- A plate at each end of a permanent-magnet rotor. It shuts in the core and provides metal that can be removed to balance the rotor.
- Shaft seat: 23.96 mm diameter, js5 (±0.0045 mm), steel. At the front a 31 mm shoulder stands 4 mm from the end of the core.
- Core: 43 mm across; the magnets on it reach 50 mm. The plate lies against both and must not short their field.
- The finished rotor passes endwise through a 52 mm bore.
- Speed 4,000 rpm; the rotor may run 100 K above assembly temperature, and the plate must still grip.
- 6,000 a year.

Steel here would lead the magnets' field round the end of the core, so the plate is brass. C360 cuts fast, and a ring this simple is bored and parted from bar.

It is 4 mm thick, which fills the space between shoulder and core. At 49 mm across it covers most of the magnets' ends and stays inside both their outer edge and the 52 mm bore. Each plate weighs about 49 g, with metal far enough out for balancing cuts to count.

The bore is 23.92 mm, JS7 (±0.0105 mm), and in mid-band 0.04 mm tight on the shaft. Brass grows more than steel: 8 × 10⁻⁶ × 24 × 100 = 0.019 mm over 100 K, so about half of that grip remains on a hot rotor. The loosest pair starts 0.025 mm tight and keeps only 0.006 mm, so the bore must be held to its band. All edges have a 0.5 mm chamfer, which also leads the plate onto its seat.

The model, in build123d:

```python
"""Balancing plate."""

from build123d import *

LEAD_IN = 0.5
CORE_BORE = 24
BALANCE_D, BALANCE_T = 49, 4
PLATE_TIGHT = 0.04
BOND = 0.04
CORE_SEAT_D = CORE_BORE - BOND
BALANCE_BORE = CORE_SEAT_D - PLATE_TIGHT
outer = BALANCE_D
inner = BALANCE_BORE
z0 = 0
z1 = BALANCE_T
edge = LEAD_IN

with BuildPart() as part:
    with BuildSketch(Plane.XY.offset(z0)):
        Circle(outer / 2)
        Circle(inner / 2, mode=Mode.SUBTRACT)
    extrude(amount=z1 - z0)
    if edge:
        chamfer(part.edges().filter_by(GeomType.CIRCLE), edge)

result = part.part
```
